At one end of an air piston the seal's groove is open, so that the seal slides on. This piece closes it.

- It sits on an 8 mm stub, against the shoulder where the seal's 13 mm seat ends.
- A circlip holds it. The circlip's groove begins 1.5 mm from that shoulder.
- The lip seal fills the space between the seat and the 18 mm bore. Its lips face this piece, and air must reach them.
- It moves with the piston and mustn't touch the bore.
- Load: only the drag of the seal, since air acts on both of its faces.
- 40,000 a year.

The load is tiny, so a plain washer of 6061-T6 will do, turned and parted from bar in one holding.

The circlip groove sets the thickness, 1.5 mm. The hole is 8.1 mm, which slips over the stub with 0.1 mm of play.

The outside is the real choice. A small washer would let the outer lip creep past it, and a large one would scrape the bore and shut off the air. At 17.4 mm it reaches across the inner lip and part of the outer one. The 0.3 mm gap left all round lets air through to spread the lips. The piston's guide rings keep it centred, so it stays off the bore.

Outer edges are chamfered by 0.3 mm on both faces. The washer can go on either way round, and no sharp edge meets the rubber.

The part in build123d (millimetres):

```python
"""Seal retainer."""

from build123d import *

UP = (Align.CENTER, Align.CENTER, Align.MIN)
EDGE = 0.3  # broken edge
PISTON_D = 17.4
STUB_D = 8
KEEPER_T = 1.5
KEEPER_PLAY = 0.1

with BuildPart() as keeper:
    Cylinder(PISTON_D / 2, KEEPER_T, align=UP)
    chamfer(keeper.edges().filter_by(GeomType.CIRCLE), EDGE)
    Hole((STUB_D + KEEPER_PLAY) / 2)

result = keeper.part
```
